Please design the foot that holds a toy rover's whip antenna on its deck. The antenna is only for show, but children will flick it: allow 5 N sideways at the wire's knee, 50 mm above the deck.

Heights are from the deck's top face. The deck has a through hole 4.45 mm across and 6 mm long, where the foot is fixed. A clear canopy surrounds it with a hole of 7.3 mm on the same axis. The whip is 1 mm stainless spring wire. It starts at -4.5 mm, rises upright to 23 mm, then leans forward by 17 degrees for 28 mm to its knee, where it turns back with a 2.5 mm bend. The knee must stay free, and the wire must never pull out or turn. Indoor use; 50,000 a year.

The wire must neither turn nor pull out, and it has a bend at 23 mm. If the plastic is moulded round that bend, the bend itself locks the wire, with no glue or crimp. So this is an overmoulding, in PC-ABS for toughness, with the wire lying in the parting plane.

A spigot of 4.4 x 6 mm is glued into the deck's hole and covers the wire's end by 1.5 mm. Under 5 N at the knee the moment at the deck is 250 N mm, and the spigot alone sees 250 / 8.4 = 30 MPa.

Above the deck the post is 6.5 mm across. That gives a shoulder to sit on and leaves 0.4 mm all round in the canopy's hole. A ball covers the bend. From it a cone follows the leaning wire for 19 mm and tapers to 3 mm, which still leaves 1 mm of plastic round the wire and keeps the knee free.

Held only at the cone's tip, 46.5 mm of the wire would stand free in the mould, and a push of 0.5 N from the melt would move its end by 1.8 mm, while the spigot has only 1.7 mm of plastic beside it. So the post has a 2 mm hole from each side down to the wire, 5 mm above the deck, where two notched pins in the mould's halves grip the wire. Only 9.5 mm of it is then free below them, and the same push moves its end by less than 0.1 mm. Under the 5 N the post sees at worst 225 / 13.7 = 16 MPa at these holes.

The part in FreeCAD (millimetres):

```python
"""Antenna base."""

import math
import FreeCAD as App
import Part
from FreeCAD import Vector

WIRE_D = 1
WIRE_BEND_R = 2.5
ANTENNA_D, ANTENNA_TIP_D, ANTENNA_POST, ANTENNA_CONE, ANTENNA_LEAN = 6.5, 3, 23, 19, 17
SPIGOT_D, SPIGOT_H, WIRE_FOOT = 4.4, 6, -4.5
GRIP_D, GRIP_Z = 2, 5  # two notched pins in the mould's halves grip the wire here
WHIP_RISE = 28

X, Y, Z = Vector(1, 0, 0), Vector(0, 1, 0), Vector(0, 0, 1)


def turned(*corners):
    """A profile of corners (radius, z), revolved about z."""
    points = [Vector(r, 0, z) for r, z in corners]
    return Part.Face(Part.makePolygon(points + points[:1])).revolve(Vector(0, 0, 0), Z, 360)


def make_antenna():
    r = WIRE_D / 2
    tangent = WIRE_BEND_R * math.tan(math.radians(ANTENNA_LEAN / 2))
    bend_z = ANTENNA_POST - tangent
    foot = Part.makeCylinder(r, bend_z - WIRE_FOOT, Vector(0, 0, WIRE_FOOT))
    section = Part.Face(Part.Wire(Part.makeCircle(r, Vector(0, 0, bend_z))))
    bend = section.revolve(Vector(WIRE_BEND_R, 0, bend_z), Y, ANTENNA_LEAN)
    rise = Part.makeCylinder(r, WHIP_RISE - tangent, Vector(0, 0, ANTENNA_POST + tangent))
    rise.rotate(Vector(0, 0, ANTENNA_POST), Y, ANTENNA_LEAN)
    return foot.fuse([bend, rise])


def antenna_base_form():
    post = turned((0, -SPIGOT_H), (SPIGOT_D / 2 - 0.4, -SPIGOT_H + 0.1), (SPIGOT_D / 2, -SPIGOT_H + 0.6), (SPIGOT_D / 2, 0), (ANTENNA_D / 2, 0), (ANTENNA_D / 2 - 0.1, ANTENNA_POST), (0, ANTENNA_POST))
    leaning = App.Placement(Vector(0, 0, ANTENNA_POST), App.Rotation(Y, ANTENNA_LEAN))
    ball = Part.makeSphere(ANTENNA_D / 2)
    ball.Placement = leaning
    cone = turned((0, 0), (ANTENNA_D / 2 - 0.1, 0), (ANTENNA_TIP_D / 2, ANTENNA_CONE - 0.3), (0, ANTENNA_CONE))
    cone.Placement = leaning
    return post.fuse([ball, cone]).removeSplitter()


# the pins' holes meet at the parting plane and widen outward
grip = turned((0, -ANTENNA_D), (GRIP_D / 2 + 0.06, -ANTENNA_D), (GRIP_D / 2, 0), (GRIP_D / 2 + 0.06, ANTENNA_D), (0, ANTENNA_D))
grip.Placement = App.Placement(Vector(0, 0, GRIP_Z), App.Rotation(X, -90))

base = antenna_base_form().cut(make_antenna()).cut(grip)

result = base.removeSplitter()
Part.show(result)
```
